- Closes the rear of a small planetary gearbox and carries the front bearing of the motor that drives it.
- Datum: rear face of the gear case, on the shaft's axis.
- Case: 59 mm across outside, bore 54.6 mm at the mouth. Two ears have pilot holes for 3.9 mm tapping screws, 33 mm either side of the axis.
- Inside, a loose steel washer (54 mm, hole 12 mm, 0.8 mm thick) lies on the ring gear with its rear face 2.5 mm ahead of the datum. It must be kept there, at its rim and near its hole.
- Bearing: 19 x 6 mm, front face at the datum. It comes in from behind with the motor, whose 10 mm pinion passes through first.
- Behind: a housing rib, 2.6 mm away at its closest, outside 24 mm radius; a fan at 8.2 mm.
- Straight teeth, so hardly any thrust. 20,000 rpm, grease, warmth.
- 60,000 a year.

Everything here is concentric, so one moulding can centre the motor on the gears. I use PA6 with 30% glass, which stays stiff when warm and resists grease.

The plate is 2.5 mm thick and clears the housing rib by 0.1 mm at the tightest place. Two ears with 4.3 mm holes take the screws. On the front, a ring of 54.2 mm enters the case's bore to centre the cap, and its end holds the washer against the ring gear. A second, smaller ring backs the washer near its hole.

Behind, a hub with a 2.5 mm wall forms the 19 mm bearing seat. It is 6 mm deep, the bearing's full width, and stays 2.2 mm off the fan. A shoulder with a hole of about 16 mm stops the bearing and lets the pinion through.

The mould parts at the face that meets the case, so all the rings draw straight.

The part in FreeCAD (millimetres):

```python
"""Gear cap. X is the shaft's axis and points to the rear; the datum, the gear case's rear face, is at x = 94.3."""

import math

import FreeCAD as App
import Part
from FreeCAD import Vector

WALL = 2.5
DRAFT = 1.5
FINE = 0.5
CLEAR = 4.3
BOSS = 8.4
RING_X = 70.5
RING_R = 27
RING_L = 20.5
THRUST_T = 0.8
CASE_R = 29.5
CASE_END = 94.3
EAR_Z = 33

X_AXIS = Vector(1, 0, 0)


def ring(points, angle=360):
    outline = Part.makePolygon([Vector(x, r, 0) for x, r in [*points, points[0]]])
    return Part.Face(outline).revolve(Vector(0, 0, 0), X_AXIS, angle)


def turned(profile, angle=360):
    """A solid of revolution about X."""
    return ring([(profile[0][0], 0), *profile, (profile[-1][0], 0)], angle)


def narrowed(radius, taper):
    """The radius left after a taper, in degrees, over the wall."""
    return radius - WALL * math.tan(math.radians(taper))


face, back = RING_X + RING_L + THRUST_T, CASE_END + WALL

cap = turned([(CASE_END, CASE_R), (back, CASE_R - 0.1), (back, 12.1), (CASE_END + 6, 12)])
root = [
    e for e in cap.Edges
    if isinstance(e.Curve, Part.Circle) and abs(e.Curve.Radius - 12.1) < 1e-4
]
cap = cap.makeFillet(1, root)

# Ears: a drafted bar with a half-round end on each side
low, high = BOSS / 2, narrowed(BOSS / 2, DRAFT)
section = [(CASE_END, -low), (CASE_END, low), (back, high), (back, -high), (CASE_END, -low)]
bar = Part.Face(Part.makePolygon([Vector(x, y, -EAR_Z) for x, y in section]))
bar = bar.extrude(Vector(0, 0, 2 * EAR_Z))
end = turned([(CASE_END, low), (back, high)], 180).translated(Vector(0, 0, EAR_Z))
ears = bar.multiFuse([end, end.rotated(Vector(0, 0, 0), X_AXIS, 180)]).removeSplitter()
cap = cap.fuse(ears)
for a, b in ((24.6, RING_R + 0.1), (7, 10.5)):
    cap = cap.fuse(ring([(face, a), (face, b), (CASE_END, b + 0.05), (CASE_END, a - 0.05)]))
cap = cap.removeSplitter()

bore = turned([(face - 1, 8), (CASE_END, 7.9), (CASE_END, 9.5), (CASE_END + 7, 9.5)])
holes = [
    Part.makeCone(CLEAR / 2, narrowed(CLEAR / 2, FINE), WALL, Vector(CASE_END, 0, z), X_AXIS)
    for z in (-EAR_Z, EAR_Z)
]
result = cap.cut(bore).cut(holes).removeSplitter()
Part.show(result)
```
